This is the visible rod of a small inverted pendulum, handled by pupils and made ten times a year. It fits a 6.1 mm socket that runs from 6.5 to 22 mm from the pivot's axis, where an M3 cross screw holds it at 14.5 mm, and its tip must be 98 mm from the axis. Somebody will pick up the whole robot by the tip, taken as 25 N sideways.

The rod bends most at the socket's mouth, 76 mm from the tip: 25 × 76 = 1,900 N mm. On a 6 mm bar, with 21.2 mm³, that is 90 MPa. Stainless 303 yields near 240 MPa, turns and taps easily, and doesn't rust from hands, so it needs no coating.

Ground 6 mm bar fits the socket as bought. What remains is to face it to 91 mm, chamfer the top and round the tip by 0.8 mm, because fingers and faces come near it. The M3 thread goes right across, in the middle of the 15 mm held in the socket, where the bending moment has fallen to half: 950 N mm on at least 6.2 mm³, so at most 153 MPa.

The model, in build123d:

```python
"""Rod, as it hangs: z = 0 is its top end, 7 mm below the pivot's axis, and its tip is at z = -91."""

from build123d import *

ROD_SCREW_DROP = 14.5
ROD_D, ROD_TOP, ROD_REACH, ROD_TIP_R = 6, 7, 98, 0.8
ROD_L = ROD_REACH - ROD_TOP
END_CHAMFER = 0.5
DOWN = (Align.CENTER, Align.CENTER, Align.MAX)

with BuildPart() as rod:
    Cylinder(ROD_D / 2, ROD_L, align=DOWN)
    chamfer(rod.edges().sort_by(Axis.Z)[-1], END_CHAMFER)
    fillet(rod.edges().sort_by(Axis.Z)[0], ROD_TIP_R)
    with Locations((0, 0, ROD_TOP - ROD_SCREW_DROP)):  # tapped M3
        Cylinder(1.5, 2 * ROD_D, rotation=(0, 90, 0), mode=Mode.SUBTRACT)

result = rod.part
```
